Job: the lower leg of a small walking robot, from the knee servo's horn to the ankle servo. Origin on the knee axis at the horn's face; x outward, y fore and aft, z up.

The horn is 24 mm across, with tapped M2.5 holes at y ±7 and a central screw head of 5.6 mm. Outward of it, the end of the thigh sweeps a radius of 20 mm round the knee.

The ankle axis is at z −69. That servo's ears bear from inside on the plane x 16.6, with M2.5 holes at y ±5, z −34.15 and −83.65. The upper ear ends at z −31.7. The case begins at z −38.7 and reaches outward to x 43.6.

Servos can load the leg with 1.8 N·m, sideways or fore and aft. Same piece left and right, 100 a year.

The horn and the ear plane lie 16.6 mm apart, so the leg needs a step. Two folds in one strip make it: a plate on the horn, a shelf outward, and a tab down behind the ankle servo's upper ear. The shelf's top lies 27 mm below the knee, outside the thigh's 20 mm sweep. The ear holes begin only 1.8 mm below the lower bend, where 2 mm sheet wants about 4, and folding would draw them oval. So the blank is cut without them, and they are drilled after folding, from the tab's open outer side. They are measured from the horn's centre hole, which keeps the folds' error out of the leg's length.

I use the upper ear only. Reaching the lower one would take the strip past the whole case and the ankle. The price is that two screws 10 mm apart hold the stall torque: 1.8 / 0.01 = 180 N of shear each.

The tab is weakest across its ear holes. Bent sideways by 1.8 N·m, 19.6 mm of 2 mm sheet sees 138 MPa, against a yield of 193 for 5052. In 1.5 mm it would see 245 and yield, so the sheet is 2 mm. Across the horn's holes only 13.1 of its 25 mm remain; there it relies on the horn behind it, which is to be tested.

CAD program (CadQuery, mm):

```python
"""Shin. The knee axis is x, and x = 0 the face away from the horn."""

import cadquery as cq

THICK = 2  # for the servos' stall torque and for knocks
M25_CLEAR = 2.7
SERVO_LENGTH, SERVO_AXIS = 40.4, 10.1
EAR_PITCH, EAR_ROWS = 49.5, (-5, 5)
HORN_FACE, HORN_SCREWS = 16.6, 14
CENTRE_HOLE = 6.5  # round the horn's own screw
SHIN = 69
SERVO_TAIL = SERVO_LENGTH - SERVO_AXIS
SHIN_W, SHIN_TOP, SHIN_SHELF = 25, 17.5, 29
EAR_SET = THICK + HORN_FACE  # from the plate's face away from the horn to the underside of the servo's ears
SHIN_END = SHIN - SERVO_TAIL - 0.7
EAR_HOLES_Z = -SHIN - (SERVO_AXIS - SERVO_LENGTH / 2 - EAR_PITCH / 2)


def bends(*corners):
    """Selector of the edges along y through the given corners in x and z."""
    first, second = [cq.selectors.NearestToPointSelector((x, 0, z)) for x, z in corners]
    return first + second


strip = (
    cq.Workplane("XZ")
    .polyline([
        (0, SHIN_TOP),
        (0, -SHIN_SHELF),
        (EAR_SET, -SHIN_SHELF),
        (EAR_SET, -SHIN_END),
        (EAR_SET + THICK, -SHIN_END),
        (EAR_SET + THICK, -SHIN_SHELF + THICK),
        (THICK, -SHIN_SHELF + THICK),
        (THICK, SHIN_TOP),
    ])
    .close()
    .extrude(SHIN_W / 2, both=True)
)
# insides of the bends, then outsides
strip = (
    strip.edges("|Y")
    .edges(bends((THICK, -SHIN_SHELF + THICK), (EAR_SET, -SHIN_SHELF)))
    .fillet(THICK)
)
strip = (
    strip.edges("|Y")
    .edges(bends((0, -SHIN_SHELF), (EAR_SET + THICK, -SHIN_SHELF + THICK)))
    .fillet(2 * THICK)
)

outline = (
    cq.Workplane("YZ")
    .moveTo(-SHIN_W / 2, SHIN_TOP - SHIN_W / 2)
    .threePointArc((0, SHIN_TOP), (SHIN_W / 2, SHIN_TOP - SHIN_W / 2))
    .lineTo(SHIN_W / 2, -SHIN_END)
    .lineTo(-SHIN_W / 2, -SHIN_END)
    .close()
    .extrude(EAR_SET + THICK)
    .edges("|X and <Z")
    .fillet(1)
)

# The three holes by which a link sits on a horn
horn_holes = (
    cq.Workplane("YZ")
    .circle(CENTRE_HOLE / 2)
    .pushPoints([(-HORN_SCREWS / 2, 0), (HORN_SCREWS / 2, 0)])
    .circle(M25_CLEAR / 2)
    .extrude(EAR_SET + THICK)
)

ear_holes = (  # not in the blank: drilled after folding, for the bend is near
    cq.Workplane("YZ")
    .pushPoints([(y, EAR_HOLES_Z) for y in EAR_ROWS])
    .circle(M25_CLEAR / 2)
    .extrude(EAR_SET + THICK)
)

result = strip.intersect(outline).cut(horn_holes).cut(ear_holes)
```
